We need 60,000 of these sheets a year, 40 for each of 1,500 motors. Stacked 8 mm high, they form the wound core of an outrunner.

Measure from the motor's axis. The core is glued on a round seat 58.46 mm across and keyed by a 1.5 mm pin centred at radius 29.25. Outside it, 42 magnets of alternating polarity pass with their faces at radius 40.9, at up to 5,290 rpm.

The core carries 36 coils, each of 13 turns of 0.7 mm wire in two layers. The wire is laid in from outside, after a 0.2 mm insulating coat has gone on the slot walls. Each tooth carries about 30 µWb at its peak. Peak torque on the whole core is 2.8 N m.

Twenty-one pole pairs at 5,290 rpm give 1,850 Hz, so eddy loss decides the thickness: 8 mm over 40 sheets is 0.2 mm of electrical steel. The strip comes with a varnish that insulates the sheets and bonds them.

At 60,000 a year a progressive die is right. It punches the slots in two rounds, then the key notch, then bore and outside in one blow, which keeps the air gap even. Slot corners have a 0.3 mm radius.

A tooth 2.2 mm wide works at 30 µWb/(2.2 × 8 mm²) = 1.7 T, near saturation, and leaves the rest of the pitch to copper. The slot mouth is 1.8 mm, or 1.4 mm once coated, so the 0.7 mm wire passes freely. The outside radius of 40.5 leaves a 0.4 mm air gap. The yoke behind the slots is 3 mm deep, and the notch has 0.02 mm round the pin for glue.

The model, in FreeCAD:

```python
"""Stator lamination. One sheet of the core, from strip that comes with an insulating, bonding varnish."""

import math
import FreeCAD as App
import Part
from FreeCAD import Vector

GLUE_GAP = 0.02
TEETH = 36
STATOR_R, STATOR_BORE_R = 40.5, 29.25
SHEET = 0.2
TOOTH_W = 2.2
SLOT_ROOT, SHOE_ROOT, SHOE_TIP = 32.3, 39.4, 39.85
SLOT_MOUTH, SLOT_CORNER = 1.8, 0.3
KEY_D = 1.5
KEY_ANGLE = 165


def turned(x, y, angle):
    c, s = math.cos(math.radians(angle)), math.sin(math.radians(angle))
    return x * c - y * s, x * s + y * c


def slot_corners(coat=0):
    """Outline of the slot that lies along +x, narrowed by a coat."""
    flank = -TOOTH_W / 2 - coat
    side = [turned(SLOT_ROOT + coat, flank, 180 / TEETH), turned(SHOE_ROOT - coat, flank, 180 / TEETH),
            (SHOE_TIP - coat, SLOT_MOUTH / 2 - coat), (STATOR_R + 1, SLOT_MOUTH / 2 - coat)]
    return [(x, -y) for x, y in side] + side[::-1]


def core(bore_r, height, coat=0):
    points = [Vector(x, y, 0) for x, y in slot_corners(coat)]
    slot = Part.Face(Part.makePolygon(points + points[:1])).extrude(Vector(0, 0, height))
    upright = [e for e in slot.Edges if e.BoundBox.ZLength > height / 2]
    upright.sort(key=lambda e: e.CenterOfMass.x)
    slot = slot.makeFillet(SLOT_CORNER - coat, upright[:4])

    ring = Part.makeCylinder(STATOR_R, height).cut(Part.makeCylinder(bore_r, height))
    return ring.cut([slot.rotated(Vector(0, 0, 0), Vector(0, 0, 1), i * 360 / TEETH) for i in range(TEETH)])


key_x, key_y = turned(STATOR_BORE_R, 0, KEY_ANGLE)
key = Part.makeCylinder(KEY_D / 2 + GLUE_GAP, SHEET, Vector(key_x, key_y, 0))
sheet = core(STATOR_BORE_R, SHEET).cut(key)

result = sheet
Part.show(result)
```
